Datum: carriage centre x = y = 0, slider underside z = 0; mm.

- Hides a slider's carriage and holds down two sprung shoes that press a dust strip onto its deck at z 40.
- Four tool pads, each 6.8 x 15.5, centred at x ±13, y ±12.55, must stand clear at z 50.
- Carriage threads: M3 at (±13, 0), seat at z 46; countersunk screws.
- The strip, 18 wide, enters and leaves at deck level and crests at z 46.5.
- Shoes: 21.6 wide, from y 38.5 to 45.2, top at z 45.8, free to rise. Each has an 18 wide nose that reaches y 46.7. Four springs, 3.5 across, stand at x ±5, y ±42 on z 41.9; each gives 2.5 N at a length of 6.
- Fixed screw heads, 1.3 high on the deck, come within 50 of the centre at the ends of travel.
- Keep within x ±26.
- 6,000 a year.

The springs push up with only 10 N in all, so a thin ABS moulding is stiff enough. Walls are 1.5 mm, drafted for the mould.

The top lies at z 49.4 with a 0.3 mm raised band, so even the band stays 0.3 mm below the tool face and a plate rests on the pads alone. Windows leave 0.3 mm round each pad. The ceiling at z 47.9 gives the springs their 6 mm and clears the strip's crest.

At 94 mm long, the cover takes in both shoes and keeps 3 mm from the fixed screw heads. The lower edge is at z 40.8, just clear of the deck.

Each shoe slides between the end wall and a rib, which stop it from being dragged along by the strip. Shallow cups keep the springs in place. An end mouth, 18.4 mm wide at its top, lets strip and shoe nose through.

Two bosses reach down to the carriage at z 46, so the screws clamp solid plastic and do not bend the roof.

CAD program (build123d, mm):

```python
"""Carriage cover."""

from build123d import *

CLEAR = {2: 2.4, 2.5: 2.9, 3: 3.4}
TABLE_Z = 40.8
BOSS_Z = 46
TOOL_Z = 50
TOOL_X = 13
PAD_W, PAD_IN, PAD_OUT = 6.8, 4.8, 20.3
HOOD_SCREWS = [(-TOOL_X, 0), (TOOL_X, 0)]
HOOD_L, HOOD_W, HOOD_TOP, HOOD_R, HOOD_WALL = 94, 47, 49.4, 3.5, 1.5
BAND_W, BAND_H, MOUTH_W, MOUTH_Z, SINK_D = 17.4, 0.3, 18.4, 46.5, 5.8
SHOE_Y = 42
SHOE_BACK = 3.5
RIB_Z = 41.4
SPRING_X = 5
SPRING_D = 3.5
REAR = (0, 1, 0)


def across(y):
    """The plane square to the travel at y."""
    return Plane.XZ.offset(-y)


def outline(corners):
    with BuildSketch() as shape:
        Polygon(*[c[:2] for c in corners], align=None)
        for x, y, radius in corners:
            if radius:
                fillet(shape.vertices().sort_by_distance((x, y, 0))[0], radius)
    return shape.sketch


def both_sides(half):
    return [*half, *[(-x, z, r) for x, z, r in half[::-1]]]


def oblong(x0, x1, z0, z1, r):
    return outline([(x0, z0, r), (x1, z0, r), (x1, z1, r), (x0, z1, r)])


def hood(inset):
    """The carriage cover's body, or the room in it."""
    half, top, end = HOOD_W / 2 - inset, HOOD_TOP - inset, HOOD_L / 2 - inset
    with BuildPart() as body:
        extrude(across(-end) * outline(both_sides([(half, TABLE_Z, 0), (half - 0.4, top, HOOD_R - inset)])), amount=2 * end, dir=REAR)
        extrude(Pos(0, 0, TABLE_Z) * oblong(-half - 1, half + 1, -end, end, 0), amount=TOOL_Z - TABLE_Z, taper=1.5, mode=Mode.INTERSECT)
        fillet([e for e in body.edges() if abs(e.center().Y) > end - 1 and e.center().Z > TABLE_Z + 1], 0.7)
    return body.part


def hood_mouth():
    return outline(both_sides([(MOUTH_W / 2 + 0.3, TABLE_Z, 0), (MOUTH_W / 2, MOUTH_Z, 0.4)]))


ceiling, rib = HOOD_TOP - HOOD_WALL, SHOE_Y - SHOE_BACK - 0.55
with BuildPart() as cover:
    add(hood(0))
    extrude(Pos(0, 0, HOOD_TOP) * oblong(-BAND_W / 2, BAND_W / 2, 1 - HOOD_L / 2, HOOD_L / 2 - 1, 0), amount=BAND_H, taper=15)
    add(hood(HOOD_WALL), mode=Mode.SUBTRACT)
    extrude(across(-HOOD_L / 2) * hood_mouth(), amount=HOOD_L, dir=REAR, mode=Mode.SUBTRACT)
    with BuildSketch(Plane.XY.offset(ceiling)):  # the shoes slide between these ribs and the end walls
        with Locations((0, -rib), (0, rib)):
            Rectangle(22, 0.9)
    extrude(amount=RIB_Z - ceiling, taper=0.6)
    fillet([e for e in cover.edges() if abs(e.center().Z - ceiling) < 0.01 and abs(abs(e.center().Y) - rib) < 1 and abs(e.center().X) < 12], 0.25)
    with BuildSketch(Plane.XY.offset(ceiling)):  # screw bosses
        with Locations(*HOOD_SCREWS):
            Circle(3.2)
    extrude(amount=BOSS_Z - ceiling, taper=3)
    with BuildSketch(Plane.XY.offset(ceiling)):  # cups for the springs, low enough for the shoes to rise
        with GridLocations(2 * SPRING_X, 2 * SHOE_Y, 2, 2):
            Circle(SPRING_D / 2 + 1)
            Circle(SPRING_D / 2 + 0.1, mode=Mode.SUBTRACT)
    extrude(amount=-1, taper=1.5)
    with BuildSketch(Plane.XY.offset(HOOD_TOP)):  # windows for the four pads
        with GridLocations(2 * TOOL_X, PAD_IN + PAD_OUT, 2, 2):
            Rectangle(PAD_W + 0.6, PAD_OUT - PAD_IN + 0.6)
    extrude(amount=-HOOD_WALL, taper=2, mode=Mode.SUBTRACT)
    with Locations(*[(x, y, HOOD_TOP) for x, y in HOOD_SCREWS]):
        CounterSinkHole(CLEAR[3] / 2, SINK_D / 2, counter_sink_angle=90)

result = cover.part
```
